This piece closes the top of the insulating support at each end of a busbar trunking length, between the bars and the earthed steel housing. 20,000 a year.

Datum: x from the centreline, y from the joint bolt, z from the bars' mid-height. The housing's inner face is at z = 25. The support's side walls, at x = ±66 to ±69, end at z = 23 and carry the piece. Its end wall has its inner face at y = 51. There is room to x = ±71 and y = 175; cover the bars to at least y = 137.

Two tubes, 9.6 across, pass up at x = ±40, y = 102. Earthed steel keys enter through housing windows of 11 x 23 (x by y) at x = ±40, y = 73.5, and reach 3.4 inside the housing.

Five bars, 7 wide at a pitch of 26, have their tops at z = 15 and must not lift. You can reach down to them between y = 130.5 and 134.5. Bars run at up to 130 °C, 690 V.

It has to insulate hot bars, fit round tubes and keys, and hold the bars down, so one moulding in flame-retardant glass-filled polyamide does all three.

The plate is 2 mm thick, which fills the space from the support's walls to the housing. It measures 138.2 x 88 and starts at the end wall. The tube holes are 10 mm, 0.2 clear all round.

A plain hole for each key would bring earthed steel into the bars' space. Instead each key gets a closed pocket of 11 x 23, 4.5 deep, with 2 mm of plastic round and under it. The key has 1.1 to spare, and the pocket's underside stays 3.5 above the bars.

A cross rib at y = 132.5, 2 thick and 123 long, reaches down to z = 15.2. It spans all five bars and leaves them 0.2 of play, so they can still slide lengthwise.

Rib and pockets have 0.6 degrees of draft, and inside corners a 0.6 radius.

The part in CadQuery (millimetres):

```python
"""End support lid."""

import cadquery as cq

DRAFT = 0.6
ROOT_R = 0.6  # at the roots of ribs and bosses
JOINT_GAP = 51  # joint centre to the end of the housing
HOUSING_H = 59
HOUSING_T = 1
PANEL_DEPTH = 3.5
COVER_SCREW_X = 40
COVER_SCREW_Y = 102
KEY_WINDOW, KEY_WINDOW_Y = (11, 23), 73.5  # takes the keys of the joint covers
INSIDE = HOUSING_H / 2 - PANEL_DEPTH - HOUSING_T
KEY_H = 4.5
PITCH = 26
BAR_T = 7
BAR_H = 30
ANCHOR_Y = 132.5
SUPPORT_W, SUPPORT_T, SLOT_PLAY = 138.2, 2, 0.2
END_L = 139
TUBE_D = 10.6
OUTLET_Z = BAR_H / 2 + SLOT_PLAY


def facing_down(y, z):
    return cq.Workplane(cq.Plane(origin=(0, y, z), xDir=(1, 0, 0), normal=(0, 0, -1)))


def grown(size, by):
    return (size[0] + 2 * by, size[1] + 2 * by)


def both_sides(x, y=0):
    return [(-x, y), (x, y)]


under = INSIDE - SUPPORT_T
hoods = both_sides(COVER_SCREW_X)

plate = (
    cq.Workplane("XY", origin=(0, (END_L + JOINT_GAP) / 2, under))
    .rect(SUPPORT_W, END_L - JOINT_GAP)
    .extrude(SUPPORT_T)
    .edges("|Z")
    .fillet(2)
)
rib = (
    facing_down(ANCHOR_Y, under)
    .rect(5 * PITCH - BAR_T, SUPPORT_T)
    .extrude(under - OUTLET_Z, taper=DRAFT)
)
hood = (
    facing_down(KEY_WINDOW_Y, under)
    .pushPoints(hoods)
    .rect(*grown(KEY_WINDOW, SUPPORT_T))
    .extrude(KEY_H, taper=DRAFT)
)
windows = (
    facing_down(KEY_WINDOW_Y, INSIDE)
    .pushPoints(hoods)
    .rect(*KEY_WINDOW)
    .extrude(KEY_H, taper=DRAFT)
)
lid = plate.union(rib).union(hood).cut(windows)

# The roots of the rib and hoods, then the floor and corner edges of each window
inner_edges = cq.selectors.BoxSelector(
    (-SUPPORT_W / 2 + 2, JOINT_GAP + 2, under - 0.1),
    (SUPPORT_W / 2 - 2, END_L - 2, under + 0.1),
)
reach_x, reach_y = (side / 2 for side in grown(KEY_WINDOW, SUPPORT_T / 2))
for x, _ in hoods:
    inner_edges = inner_edges + cq.selectors.BoxSelector(
        (x - reach_x, KEY_WINDOW_Y - reach_y, INSIDE - KEY_H - 0.5),
        (x + reach_x, KEY_WINDOW_Y + reach_y, INSIDE - 0.5),
    )
lid = lid.edges(inner_edges).fillet(ROOT_R)

tubes = (
    cq.Workplane("XY", origin=(0, 0, under))
    .pushPoints(both_sides(COVER_SCREW_X, COVER_SCREW_Y))
    .circle((TUBE_D - 0.6) / 2)
    .extrude(SUPPORT_T)
)
result = lid.cut(tubes)
```
